A histology instrument, built 2,000 times a year, melts 4 L of paraffin (3.1 kg) and holds it at 50 to 75 °C in an open tank, heated from below by a 350 W mat of 396 x 104 mm and emptied by gravity. From the middle of the rim's upper face, four M4 screws hold it down 248 mm to each side, 30 mm in front and behind; the lid's two 10 mm pads land on the rim 243 mm to each side and 67 mm in front, and a 28 mm outlet sits in the floor, 25 mm in front and 84 mm down. The body has room for 466 x 136 mm and the rim for 518 x 156 mm, and the rim is bedded in sealant on a plastic surround.

Four litres must fit a long, narrow space without a seam that hot wax could creep through, so the tank is drawn in one piece. Aluminium 3003 draws well and carries heat from the floor up the walls, where solid wax has to melt too.

- **Size.** Inside it is 456 x 128 x 84 mm, 4.8 L to the rim. The spare 0.8 L over 577 cm² leaves 14 mm above the wax.
- **Radii.** The upright corners have 28 mm, a third of the depth. The 1.9 mm sheet is still drawn twice, with annealing between. A 10 mm radius round the floor leaves 436 x 108 mm flat for the heater.
- **Rim.** It is 28.5 mm wide at the ends, where the screws and lid pads sit outside the walls. In front and behind, where room is short, it is 13 mm, enough for the bead of sealant.

The screw holes and the 28 mm outlet hole are pierced after drawing, so they keep their places.

CAD program (CadQuery, mm):

```python
"""Tank."""

import cadquery as cq

SIDES = (-1, 1)
TANK_BOLTS = [(248, -30), (248, 30)]  # from the tank's middle
M4_CLEAR = 4.5
TANK = dict(size=(456, 128, 84), corner=28, floor=10, t=1.9, flange=(513, 154, 6))  # 4.8 L to the rim
LIP_R = 6
TANK_Y = 89
TANK_SCREWS = [(s * x, y) for x, y in TANK_BOLTS for s in SIDES]
OUTLET_Y = 114
FILTER_D = 28


def pan_form(grown=0):
    """The punch that draws a pan; grown by t it is the hollow of the die."""
    length, width, depth = TANK["size"]
    plate = (
        cq.Workplane("XY", origin=(0, 0, -grown))
        .rect(length + 90, width + 90)
        .extrude(20)
    )
    lip = cq.selectors.BoxSelector(
        (-length / 2 - 9, -width / 2 - 9, -grown - 0.01),
        (length / 2 + 9, width / 2 + 9, -grown + 0.01),
    )
    return (
        cq.Workplane("XY", origin=(0, 0, 10))
        .rect(length + 2 * grown, width + 2 * grown)
        .extrude(-(depth + 10 + grown))
        .edges("|Z")
        .fillet(TANK["corner"] + grown)
        .faces("<Z")
        .edges()
        .fillet(TANK["floor"] + grown)
        .union(plate)
        .edges(lip)
        .fillet(LIP_R - grown)
    )


flange_length, flange_width, flange_r = TANK["flange"]
blank = (
    cq.Workplane("XY")
    .rect(flange_length, flange_width)
    .extrude(-100)
    .edges("|Z")
    .fillet(flange_r)
)

result = (
    pan_form(grown=TANK["t"])
    .cut(pan_form())
    .intersect(blank)
    .copyWorkplane(cq.Workplane("XY"))
    .pushPoints(TANK_SCREWS)
    .circle(M4_CLEAR / 2)
    .cutBlind(-3)
    .copyWorkplane(cq.Workplane("XY"))
    .pushPoints([(0, OUTLET_Y - TANK_Y)])
    .circle(FILTER_D / 2)
    .cutBlind(-90)
)
```
